In each finger drive of a robotic hand, a hardened steel spindle is shut into its aluminium block from the motor's side. Design the piece that shuts it in and carries that end of the spindle.

All distances are from the motor's face, along the spindle.

- The motor's nose, 10 mm across, fills the bore up to 3.5.
- The bore is tapped M10 x 0.5 up to 6.25 and is a plain 9.50 mm beyond.
- The spindle's end is slotted and 3.6 mm across up to 5.2, then a ground round of 3.97 mm from 5.4. Its 9.3 mm collar starts at 7.2.
- Disc springs behind the collar need 0.02 mm of squeeze, set by this piece, so that no end float remains.

The spindle turns at up to 857 rpm in grease. If a finger jams while opening, the collar pushes towards the motor with 145 N. The drive must come apart for repair. 800 a year.

Bearing, stop and adjuster fit in one bronze ring, 3.5 mm long, turned from bar. Bronze runs well against the hardened spindle.

Only the first 1.8 mm is threaded, M10 x 0.5. A thread has too much play to centre a spindle, so the rest is a plain pilot of 9.48 mm in the 9.50 mm bore. The hole is reamed to 4.00 mm, which gives the spindle 0.03 mm of play. The ring touches it on 1.6 mm of whole, ground round.

The fine pitch makes setting easy: 15° past touching is 0.5 x 15 / 360 = 0.02 mm, just the squeeze asked for. A slot across the motor side, 1 mm wide and 0.8 deep, takes the key, and threadlocker then holds the ring.

A jam's 145 N spreads over about 50 mm² of end face, or 3 MPa.

The part in OpenSCAD (millimetres):

```openscad
// Thrust ring. z = 0 is its motor side, 3.7 mm from the motor's face; Z points along the spindle, away from the motor.

$fn = 96;

FINGER_NOSE_D = 10;
BEARING_BORE = 4;
RING_L = 3.5;
RING_THREAD_L = 1.8;
RING_PITCH = 0.5;
RING_SLOT = [1, 0.8];
PILOT_PLAY = 0.02;
EYE_LEAD_IN = 0.2;

d = FINGER_NOSE_D;
wide = RING_SLOT[0];
deep = RING_SLOT[1];
pilot = d - RING_PITCH - PILOT_PLAY;

difference() {
    rotate_extrude()
        polygon([
            [BEARING_BORE / 2, 0],
            [d / 2, 0],
            [d / 2, RING_THREAD_L - RING_PITCH / 2],
            [pilot / 2, RING_THREAD_L],
            [pilot / 2, RING_L - EYE_LEAD_IN],
            [pilot / 2 - EYE_LEAD_IN, RING_L],
            [BEARING_BORE / 2 + EYE_LEAD_IN, RING_L],
            [BEARING_BORE / 2, RING_L - EYE_LEAD_IN]
        ]);

    cube([2 * d, wide, 2 * deep], center = true);
}
```
